At the back of a robot's elbow, the hollow forearm axis ends in an open pocket 145 mm across, with a shaft seal deep inside. Shut that pocket, and carry the collar that holds a fixed guide pipe for the torch cable.

Take the forearm's axis as datum, y sideways and z up.
- The housing's rear face is an oval about 168 mm wide, milled flat from z -106 to 128; below that the casting stands proud. It has M6 threads at y ±32, at z -80 and z 100. Above the pocket, a cast recess 44 mm wide opens in this face too, up to z 110; shut it as well.
- The collar lies on your part's rear side. It is 112 mm across, with an 89.6 mm spigot that passes through to the front, and has four M4 screws on a 100 mm circle, at 45° to the axes. They reach 4 mm beyond the collar.

The pipe stands still; only the cable's light drag reaches you. Expect dust. 1,000 a year.

The load is small, so the collar's screws set the thickness. They reach in 4 mm, and a 4 mm plate tapped through gives M4 more than five turns. S235 holds such short threads better than aluminium would, and is zinc plated against rust.

The outline is laser-cut: a slot shape 158 mm wide and 228 high, its centre 10 mm above the axis. That follows the screws, which lie 80 mm below the axis and 100 above, and covers the 145 mm pocket all round, and the recess above it with at least 11 mm to spare, while staying on the housing's face.

The middle hole is 90 mm, so the collar's 89.6 mm spigot centres the pipe. Afterwards a ring 1.5 mm deep, from 112 to 154 mm across, is milled round the collar's place. The collar's threads lie inside it and the M6 screws outside, so both keep the full thickness.

The part in CadQuery (millimetres):

```python
"""Back plate. x runs forward along the forearm's axis, and the housing's rear face lies at x 148."""

import cadquery as cq

CLEARANCE = {4: 4.5, 5: 5.5, 6: 6.6, 8: 9, 10: 11, 12: 13.5, 16: 17.5, 20: 22}

J4_BACK = 148
SPINDLE_SPIGOT = 92
BACK_PLATE, BACK_SHEET, BACK_PLATE_RISE = (158, 228), 4, 10
BACK_DISH = (154, 1.5)  # the sunk ring round the collar: across, deep
BACK_SCREWS = [(y, z) for y in (-32, 32) for z in (-80, 100)]
BACK_SCREW_D = 6
COLLAR = 112
COLLAR_SCREW_CIRCLE, COLLAR_SCREW_D = 100, 4

plane = cq.Workplane("YZ", origin=(J4_BACK - BACK_SHEET, 0, 0))

blank = (
    plane.pushPoints([(0, BACK_PLATE_RISE)])
    .slot2D(BACK_PLATE[1], BACK_PLATE[0], 90)
    .extrude(BACK_SHEET)
)
spigot_hole = plane.circle(SPINDLE_SPIGOT / 2 - 1).extrude(BACK_SHEET)
screw_holes = plane.pushPoints(BACK_SCREWS).circle(CLEARANCE[BACK_SCREW_D] / 2).extrude(BACK_SHEET)
dish = plane.circle(BACK_DISH[0] / 2).circle(COLLAR / 2).extrude(BACK_DISH[1])
collar_threads = (
    plane.polarArray(COLLAR_SCREW_CIRCLE / 2, 45, 360, 4)
    .circle(COLLAR_SCREW_D / 2)
    .extrude(BACK_SHEET)
)

result = blank.cut(spigot_hole).cut(screw_holes).cut(dish).cut(collar_threads)
```
